This shaft carries the motor's rotor and the tool holder in a friction stir welding head: 3,000 r/min, 110 N m at peak. The weld pushes with 10 kN along the axis and 2 kN sideways, 172 below the bearings.

From the tool-side face of the bearing pair, toward the motor:
- two bearings 60 × 110 × 22, from 0 to 44, then an M60 × 2 lock nut, 11 wide
- rotor with Ø56 bore, from 105 to 240
- top bearing 50 × 90 × 20, from 260 to 280

And toward the tool:
- a seal for Ø85, between 8 and 17
- the housing's end at 20
- the holder's collar, Ø62, resting on the shaft's end at 37. Its Ø32 shank goes 52 deep and has a flat, centred 9 from that end.

The holder is changed from outside. 400 a year.

Bearings and rotor go on from the motor's end, so the diameters fall that way: 60 at the main bearings, 56 at the rotor, 50 at the top bearing. The rotor is shrunk on with 0.07.

Thrust enters at the shaft's end and passes to the bearings by a Ø72 shoulder: 10 kN over 1,240 mm² is 8 MPa. The side force bends the bored Ø60 section with 2,000 × 172 N mm, about 18 MPa. Strength is ample; the bearings set the size.

The tool end is Ø85. That gives 26.5 mm of wall round the Ø32 bore, enough for an M10 × 25 set screw on the shank's flat. The screw lies 8 mm outside the housing, where a key reaches it.

42CrMo4 is turned at 30 HRC. The seal rubs at 13 m/s, so its track is induction-hardened. Seats and track are ground between centres, with a plug in the tool end. The tool bore is ground last, while the shaft turns in steadies on its bearing seats, so that it runs true to them.

CAD program (FreeCAD, mm):

```python
"""Spindle shaft. z runs toward the tool; the tool-side face of the bearing pair, from which the brief measures, lies at z = 385."""

import math
import FreeCAD as App
import Part
from FreeCAD import Vector

SNUG = 0.012
SHRUNK = 0.07

SPINDLE_END = 385
NOSE_END = 422
TOP_SEAT = 105
SPINDLE_SHAFT = [(0, TOP_SEAT), ((50 + SNUG) / 2, TOP_SEAT, 1), ((50 + SNUG) / 2, 125), ((56 + SHRUNK) / 2, 125, 0.5), ((56 + SHRUNK) / 2, 327), (30, 327, 1), (30, 345), ((60 + SNUG) / 2, 346), ((60 + SNUG) / 2, SPINDLE_END),
                 (36, SPINDLE_END), (36, 388), (42.5, 388, 1), (42.5, NOSE_END, 1.5), (16, NOSE_END, 0.8), (16, 366), (0, 366)]
HOLDER_FLAT = Vector(14, 0, 413)


def chamfered(profile):
    """The corners of a turned profile, with its chamfers worked in."""
    corners = []
    for before, here, after in zip(profile[-1:] + profile, profile, profile[1:] + profile[:1]):
        if len(here) == 2:
            corners.append(here)
            continue
        for other in (before, after):
            share = here[2] / math.dist(here[:2], other[:2])
            corners.append(tuple(here[k] + share * (other[k] - here[k]) for k in (0, 1)))
    return corners


def turned(profile):
    points = [Vector(r, 0, z) for r, z in chamfered(profile)]
    face = Part.Face(Part.makePolygon(points + points[:1]))
    return face.revolve(Vector(0, 0, 0), Vector(0, 0, 1), 360)


shaft = turned(SPINDLE_SHAFT)
hole = Part.makeCylinder(10 / 2, 29, HOLDER_FLAT, Vector(1, 0, 0))

result = shaft.cut(hole)
Part.show(result)
```
